A gripper carries a 110 kg battery module under a roof plate. This part forms its outer side, one left and one right. Datum: the tool's axis at the roof's underside; sizes are (forward, down).

- Roof: three M8 screws from above, at 105 behind, 35 and 105 ahead.
- Tie bars, M12: (−275, 82), (−140, 45), (0, 45), (140, 45), (−305, 340).
- Spacers to the next plate, M12: (−320, 400), (−255, 438), (−200, 454).
- A clamp's plate on the outer face, two M10: (−310, 265), (−270, 265).
- Cable mounts, M6: (−240, 464), (−343, 359).
- The module's ears reach into this plane. Keep free everything ahead of −120, from 103 to 389 down.
- Room: 380 behind to 195 ahead, 500 down.
- Its share of the load bends it by 200 Nm behind the module.
- 1000 a year.

The points to connect lie above, behind and below the module, so the plate becomes a C round it. I laser-cut it from 6061 aluminium, because every kilogram here comes off the robot's payload.

The jaw passes 8 mm above the space kept free, and the toe 23 mm below it. The back of the C is 114 wide. With 200 Nm it sees under 10 MPa, so strength doesn't set the thickness.

The roof screws do. They go into the plate's top edge, and 15 mm leaves 3.5 mm beside an M8 thread.

Tie bars and spacers get 13.5 mm clearance holes. The M10 and M6 threads go right through, so the same plate serves both sides. They are drilled and tapped in a jig after cutting. Only the clamp's plate takes M10 screws, so there are just two M10 threads; any more would be tapped for nothing.

Inner corners have radii of 10 to 30 mm, which avoids notches where the C bends. A chamfer mill breaks the edges, since people reach in to free a module.

The part in FreeCAD (millimetres):

```python
"""Side frame. x is forward and y up from the tool flange; the roof's underside, from which the brief measures down, is at y = -150."""

import math
import FreeCAD as App
import Part
from FreeCAD import Vector

PITCH = {3: 0.5, 4: 0.7, 5: 0.8, 6: 1, 8: 1.25, 10: 1.5, 12: 1.75, 14: 2, 16: 2, 20: 2.5}
CLEAR = {3: 3.4, 4: 4.5, 5: 5.5, 6: 6.6, 8: 9, 10: 11, 12: 13.5, 14: 15.5, 16: 17.5, 20: 22}  # ISO 273
ADAPTER_THICK = 30
CHANGER_HIGH = 100
ROOF_THICK = 20
FRAME_THICK = 15
FRAME_BACK = -354
FRAME_THROAT = -240
FRAME_TOP = -(ADAPTER_THICK + CHANGER_HIGH + ROOF_THICK)
JAW_UNDER = -245
HEEL_UNDER = -632
RAIL_UNDER = -562
Y, Z = Vector(0, 1, 0), Vector(0, 0, 1)


def outline(*corners):
    """A face through corners (x, y, radius)."""
    points, edges, ends = [Vector(c[0], c[1], 0) for c in corners], [], []
    for k, (corner, p) in enumerate(zip(corners, points)):
        a, b = (points[k - 1] - p).normalize(), (points[(k + 1) % len(points)] - p).normalize()
        half = math.acos(a.dot(b)) / 2
        back = corner[2] / math.tan(half)
        ends.append((p + a * back, p + (a + b).normalize() * (corner[2] * (1 / math.sin(half) - 1)), p + b * back))
    for (start, middle, end), following in zip(ends, ends[1:] + ends[:1]):
        edges.append(Part.Arc(start, middle, end).toShape())
        if (following[0] - end).Length > 1e-6:
            edges.append(Part.LineSegment(end, following[0]).toShape())
    return Part.Face(Part.Wire(edges))


def tapped(at, way, d, deep):
    """A tapped hole that opens one way at a point, with its tap drill's hole below the thread."""
    drill, drill_deep = d - PITCH[d], deep + 2.5 * PITCH[d]
    thread = Part.makeCylinder(d / 2, deep + 1, at + way, way * -1)
    core = Part.makeCylinder(drill / 2, drill_deep - deep, at - way * deep, way * -1)
    tip = Part.makeCone(drill / 2, 0, drill / 2 * math.tan(math.radians(20)), at - way * drill_deep, way * -1)
    return thread.fuse(core).fuse(tip)


TIE_SPOTS = [(-275, -232), (-140, -195), (0, -195), (140, -195), (-305, -490)]
SPACER_SPOTS = [(-320, -550), (-255, -588), (-200, -604)]
ROOF_AT = (-105, 35, 105)
CLAMP_PLATE_SPOTS = [(-310, -415), (-270, -415)]
FRAME_TIE_SPOTS = [(-240, -614), (-343, -509)]

ROOF_THREADS = [tapped(Vector(u, FRAME_TOP, FRAME_THICK / 2), Y, 8, 18) for u in ROOF_AT]
SIDE_FRAME_THREADS = ROOF_THREADS + [tapped(Vector(x, y, FRAME_THICK), Z, 10, FRAME_THICK + 3) for x, y in CLAMP_PLATE_SPOTS]
SIDE_FRAME_THREADS += [tapped(Vector(x, y, FRAME_THICK), Z, 6, FRAME_THICK + 2) for x, y in FRAME_TIE_SPOTS]

# A jaw over the module, and a toe under the module's corner nearest the C's back.
face = outline((FRAME_BACK, -250, 10), (FRAME_BACK, -550, 10), (-292, HEEL_UNDER, 10), (-205, -624, 20),
               (-84, -582, 6), (-84, RAIL_UNDER, 4), (-220, RAIL_UNDER, 10), (FRAME_THROAT, -497, 30),
               (FRAME_THROAT, -305, 30), (-217, JAW_UNDER, 16), (140, JAW_UNDER, 8), (175, -210, 8),
               (175, FRAME_TOP, 4), (-245, FRAME_TOP, 10))

holes = [Part.makeCylinder(CLEAR[12] / 2, FRAME_THICK + 2, Vector(x, y, -1)) for x, y in TIE_SPOTS + SPACER_SPOTS]

result = face.extrude(Z * FRAME_THICK).cut(holes + SIDE_FRAME_THREADS)
Part.show(result)
```
